When a robot's wrist is unbolted, its last drive line has to part by sliding. This is the wrist's half of that line: it must be able to take the motor's own peak of 28.7 N m from a sleeve and pass it to a bevel gear.

From the front end:

- 1 to 10 mm: ball bearing, bore 15.
- 10 to 29 mm: bevel gear, bore 15, with a 5 mm keyway; it needs a shoulder behind it. It is a mitre gear with 20° teeth, which mesh 26.8 mm from the front end at a mean radius of 17.2 mm.
- 67 to 302 mm: the stub runs inside another shaft's 20 mm bore.
- 303 to 308 mm: ball bearing, bore 17, fitted from the rear; then a 17 mm lip seal up to 316 mm.
- From 318 mm: the sleeve. It has a 16.97 mm plain bore, then, from 339 to 360 mm, an involute spline of module 0.8 with 18 teeth.

The sliding joint is greased and must keep its grease. 150 a year.

Everything at the rear has to pass over the spline, so the diameters fall toward that end: 18 mm in the middle, 17 at the bearing and seal, 16.94 on a plain land, and 16 over the teeth. The seal goes on over a thin mounting sleeve, or the teeth and the land's square rear edge would cut its lip. The 18 mm body leaves 1 mm all round in the 20 mm bore. At the front it drops to 15 mm, and that step is the gear's shoulder.

The land centres the stub in the sleeve, so the teeth only carry torque. An O-ring in the land keeps the grease in. An 11 mm relief before the 18 mm long teeth lets the hob run out. At 12.1 mm diameter it is about as weak in torsion as the 12 mm core left at the keyseat: 28,700 / 339 mm³ = 85 MPa at peak.

The keyseat is the weaker place, because the gear's teeth bend the stub there as well. Their force is 28,700 / 17.2 = 1,670 N, or 1,720 N with the part that pushes the gears apart. It acts 21.3 mm from the middle of the front bearing and 278.7 mm from that of the rear one: 1,720 × 21.3 × 278.7 / 300 = 34,000 N mm. On the core that is 34,000 / 170 mm³ = 200 MPa, and with the torsion √(200² + 3 × 85²) = 250 MPa. Quenched and tempered 42CrMo4 yields at about 750 MPa, three times as much.

But the stub turns under that force, so the bending reverses at every turn, and fatigue sets the margin. On the full 15 mm the bending is 34,000 / 331 mm³ = 103 MPa and the torsion 28,700 / 663 mm³ = 43 MPa. A keyseat under a pressed hub raises them about 3 and 1.8 times, to 309 and 78 MPa, together √(309² + 3 × 78²) = 340 MPa. The steel bears about 500 MPa of reversed bending, so about 1.5 times as much, even with every turn at peak.

It is turned from bright bar, 359 mm long. The keyseat is milled, the spline hobbed and the seats ground.

The part in build123d (millimetres):

```python
"""Twist stub. z runs to the rear; z = 0 is the apex of the bevel gear, 44 mm from the front end."""

import math
from typing import NamedTuple
from build123d import *

ADD = Mode.ADD
CUT = Mode.SUBTRACT
ALONG_X = Plane.YZ
ALONG_Z = Plane.XY


def polar(radius, angle):
    return radius * math.cos(math.radians(angle)), radius * math.sin(math.radians(angle))


class Key(NamedTuple):
    """A round-ended parallel key of DIN 6885, and the nominal size of its shaft."""
    shaft: int
    width: int
    sunk: float
    proud: float
    length: int


class Gear(NamedTuple):
    module: float
    teeth: int
    width: float


LOW_KEY, SMALL_KEY = (8, 2.5, 2.5), (5, 3, 2)  # DIN 6885-3 for tubes, DIN 6885-1: width, sunk, proud
SEAT_LEAD = 0.4
RING_FIT = 0.012
THIN_CORD = 1.5
CORD_GROOVE = (4 / 3, 0.8)
BACKLASH = 0.04  # of the module, off each gear's teeth
BIG_BEVEL, SMALL_BEVEL = Gear(2, 30, 9), Gear(2, 20, 8)
BEVEL_KEY, CROSS_KEY = Key(30, *LOW_KEY, 18), Key(15, *SMALL_KEY, 14)
BEVEL_HUBS = {BIG_BEVEL: (BEVEL_KEY, 44, 23, 44), SMALL_BEVEL: (CROSS_KEY, 27, 15, 34)}  # key, hub, and from the apex the toe and the back
BIG_BACK, SMALL_BACK = (BEVEL_HUBS[bevel][3] for bevel in (BIG_BEVEL, SMALL_BEVEL))


class Shaft(NamedTuple):
    """Bright bar or tube, from the level start. Each step runs to a level; keys are given by their middles, ground bores by size, from and to; a spline is the last step."""
    bar: int
    bore: float
    start: float
    steps: tuple
    keys: tuple
    seats: tuple = ()
    spline: Gear = None
    grooves: tuple = ()  # diameter, from, to


class Sleeve(NamedTuple):
    """Slides on a stub's spline at its start, and is pressed and keyed on a shaft from the level shaft_from to its end."""
    outside: float
    start: float
    stub_end: float
    shaft_from: float
    end: float
    spline: Gear
    key: Key


TWIST_SPLINE = Gear(0.8, 18, 18)
SPLINE_RELIEF = 11
SPLINE_RING_IN = 5
TWIST_KEY = Key(17, *SMALL_KEY, 14)
SLEEVE_FIT = 0.03  # a sleeve is so tight on its shaft and so free on its stub's land. The bearings are warmed to slide along the shafts' ends to their seats
BAR_EDGE = 1  # chamfer of a bar's ends, before they are ground
BEND_STUB_END = 272
TWIST_STUB_END = 315
TWIST_BEARING_LEVELS = (259, 490, 1311)
T_SHAFT_FROM = TWIST_STUB_END + 4
TWIST_SLEEVE = Sleeve(28, BEND_STUB_END + 2, TWIST_STUB_END, T_SHAFT_FROM, T_SHAFT_FROM + 26, TWIST_SPLINE, TWIST_KEY)


def tip_diameter(gear):
    return gear.module * (gear.teeth + 2)


def splined_end(sleeve):
    """The last two steps of the stub that goes into a sleeve: its land and its spline."""
    return (sleeve.key.shaft - 2 * SLEEVE_FIT, sleeve.stub_end - sleeve.spline.width - SPLINE_RELIEF), (tip_diameter(sleeve.spline), sleeve.stub_end)


T_STUB = Shaft(18, 0, -SMALL_BACK - 10, ((15 + RING_FIT, -BEVEL_HUBS[SMALL_BEVEL][2]), (18, TWIST_BEARING_LEVELS[0]), (17 + RING_FIT, TWIST_SLEEVE.start - 1), *splined_end(TWIST_SLEEVE)),
               ((CROSS_KEY, -24.5),), (), TWIST_SPLINE)


def outline(points, on=Plane.XY):
    """A closed sketch through (x, y) or (x, y, corner radius)."""
    flat = [Vector(p[0], p[1]) for p in points]
    ends = []
    for k, p in enumerate(points):
        here, radius = flat[k], p[2] if len(p) > 2 else 0
        back, ahead = (flat[k - 1] - here).normalized(), (flat[(k + 1) % len(flat)] - here).normalized()
        half = math.acos(max(-1, min(1, back.dot(ahead)))) / 2
        run = radius / math.tan(half)
        ends.append((here + back * run, here + (back + ahead).normalized() * (radius / math.sin(half) - radius) if radius else None, here + ahead * run))
    with BuildSketch(on) as sketch:
        with BuildLine():
            for k, (start, middle, end) in enumerate(ends):
                if middle is not None:
                    ThreePointArc(start, middle, end)
                Line(end, ends[(k + 1) % len(ends)][0])
        make_face()
    return sketch.sketch


def turned(profile, on=ALONG_Z, mode=ADD):
    """Revolves (diameter, level[, corner radius]) about the plane's normal."""
    revolve(outline([(p[0] / 2, *p[1:]) for p in profile], Plane(on.origin, on.x_dir, -on.y_dir)), Axis(on.origin, on.z_dir), mode=mode)


def rod(d, start, end, on=ALONG_Z, mode=ADD, edge=0, bore=0):
    turned([(bore, start), (d, start, edge), (d, end, edge), (bore, end)], on, mode)


def key_shape(key, level, mode=ADD):
    """A key on the +x side of a shaft about z, or its seat."""
    with BuildSketch(ALONG_X.offset(key.shaft / 2 - key.sunk)) as sketch:
        with Locations((0, level)):
            SlotOverall(key.length, key.width, rotation=90)
    extrude(sketch.sketch, key.sunk + key.proud, mode=mode)


def half_tooth(module, teeth, radius, backlash=BACKLASH):
    """Half the angle of a 20 degree involute tooth at that radius."""
    involute = lambda a: math.tan(a) - a
    pressure, base = math.radians(20), module * teeth / 2 * math.cos(math.radians(20))
    return math.degrees((math.pi / 2 - backlash) / teeth + involute(pressure) - involute(math.acos(min(1, base / radius))))


def toothed(gear, under=1.25, over=1, backlash=BACKLASH):
    """A toothed face on XY, its teeth so many modules under and over the pitch circle; a tooth stands on +x."""
    pitch = gear.module * gear.teeth / 2
    root, tip = pitch - under * gear.module, pitch + over * gear.module
    foot = max(root, pitch * math.cos(math.radians(20)))
    flank = lambda r, side, k: Vector(*polar(r, 360 * k / gear.teeth + side * half_tooth(gear.module, gear.teeth, r, backlash)))
    edges = []
    for k in range(gear.teeth):
        for side in (-1, 1):
            edges.append(Edge.make_three_point_arc(flank(foot, side, k), flank((foot + tip) / 2, side, k), flank(tip, side, k)))
            if foot > root:
                edges.append(Edge.make_line(flank(root, side, k), flank(foot, side, k)))
        edges += [Edge.make_line(flank(tip, -1, k), flank(tip, 1, k)), Edge.make_line(flank(root, 1, k), flank(root, -1, k + 1))]
    return Face(Wire(edges))


def spline_teeth(spline, start):
    """Cuts the gaps of a spline into a shaft about z."""
    with BuildPart() as gaps:
        rod(tip_diameter(spline) + 2, start - 1, start + spline.width + 1)
        extrude(Pos(0, 0, start - 1) * toothed(spline, over=1.1), spline.width + 2, (0, 0, 1), mode=CUT)
    add(gaps.part, mode=CUT)


def spline_relief(spline, start):
    return round(spline.module * (spline.teeth - 2.5) - 0.3, 1), start, start + SPLINE_RELIEF


def cord_groove(bore, level, cord):
    """For an O-ring on a spigot that slides into that bore: diameter, from, to."""
    width, depth = (cord * share for share in CORD_GROOVE)
    return round(bore - 2 * depth, 1), level - width / 2, level + width / 2


def grooves(*sizes):
    """Each, (diameter, from, to), is cut into the outside of a piece about z."""
    for d, start, end in sizes:
        rod(d + 20, start, end, mode=CUT, bore=d)


def shaft_profile(shaft):
    """Its outside from front to back, then its inside from back to front."""
    levels = [shaft.start, *(level for _, level in shaft.steps)]
    outside = [(d, level) for k, (d, _) in enumerate(shaft.steps) for level in levels[k:k + 2]]
    (first, start), (last, end) = outside[0], outside[-1]
    front, back = (max(BAR_EDGE - (shaft.bar - d) / 2, 0.48) for d in (first, last))
    back = 1.5 * shaft.spline.module if shaft.spline else back  # the teeth lead in
    inside = [(shaft.bore, end), (shaft.bore, start)]
    for d, low, high in shaft.seats:
        if low == start:
            inside = inside[:-1] + [(shaft.bore, high), (d, high), (d, low + SEAT_LEAD), (d + 2 * SEAT_LEAD, low)]
        else:
            inside = [(d + 2 * SEAT_LEAD, high), (d, high - SEAT_LEAD), (d, low), (shaft.bore, low)] + inside[1:]
    return [(first - 2 * front, start), (first, start + front), *outside[1:-1], (last, end - back), (last - 2 * back, end), *inside]


def stub_grooves(shaft):
    """The groove of the O-ring on a stub's land, and the relief before its teeth."""
    land, level = shaft.steps[-2]
    return cord_groove(land + SLEEVE_FIT, level - SPLINE_RING_IN, THIN_CORD), spline_relief(shaft.spline, level)


shaft = T_STUB

with BuildPart() as part:
    turned(shaft_profile(shaft))
    grooves(*shaft.grooves)
    if shaft.spline:
        grooves(*stub_grooves(shaft))
        spline_teeth(shaft.spline, shaft.steps[-1][1] - shaft.spline.width)
    for key, level in shaft.keys:
        key_shape(key, level, CUT)

result = part.part
```
